- Hangs a spray nozzle below a drone's arm and leads its hose down. Heights are measured from the rod's top end.
- The top 34 mm is bonded into a socket of 16.2 mm bore.
- The nozzle body has a clamping cup of 16.1 mm bore, 14 mm deep. The rod ends at the cup's floor, 155 mm down.
- An 8 mm hose comes from the side of the drone's body, falling at 28 degrees, and meets the rod's axis 47 mm down. From there it must reach a hose socket in the middle of the cup's floor.
- Load: a nozzle of about 55 g, plus flight vibration.
- Pesticide runs over it daily.
- 1,200 a year.

Both neighbours fit a 16 mm round, and the hose has to end on its centre line. A tube does both jobs: it holds the nozzle, and the hose runs inside, protected from the crop. With 2 mm walls the bore is 12 mm, which leaves 2 mm round the hose.

The hose enters through a slot in one wall, 9 mm wide and 28 mm long, from 38 to 66 mm below the top. It starts 4 mm under the socket, and its length gives the hose room to turn from its slope to straight down. The opposite wall stays whole.

A 55 g nozzle hardly loads the tube, so its size follows from the fits. It is sawn from 6061-T6 stock, slotted on the mill, tumbled to take off the edges the hose would rub on, and anodised.

The model, in FreeCAD:

```python
"""Drop rod. Z = 0 is the axis of the drone's arm, 40 mm above the rod's top end."""

import FreeCAD as App
import Part
from FreeCAD import Vector

ROD_D, ROD_WALL, ROD_TOP, ROD_END, ROD_SLOT_Z, ROD_SLOT = 16, 2, -40, -195, -92, (28, 9)

rod = Part.makeCylinder(ROD_D / 2, ROD_TOP - ROD_END, Vector(0, 0, ROD_END))
bore = Part.makeCylinder(ROD_D / 2 - ROD_WALL, ROD_TOP - ROD_END, Vector(0, 0, ROD_END))
rod = rod.cut(bore)

# the hose enters here and runs down inside
length, width = ROD_SLOT
r = width / 2
top = ROD_SLOT_Z + length / 2
bottom = ROD_SLOT_Z - length / 2
a = Vector(0, -r, bottom + r)
b = Vector(0, r, bottom + r)
c = Vector(0, r, top - r)
d = Vector(0, -r, top - r)
outline = Part.Wire([
    Part.Arc(a, Vector(0, 0, bottom), b).toShape(),
    Part.LineSegment(b, c).toShape(),
    Part.Arc(c, Vector(0, 0, top), d).toShape(),
    Part.LineSegment(d, a).toShape(),
])
slot = Part.Face(outline).extrude(Vector(-ROD_D, 0, 0))

result = rod.cut(slot)
Part.show(result)
```
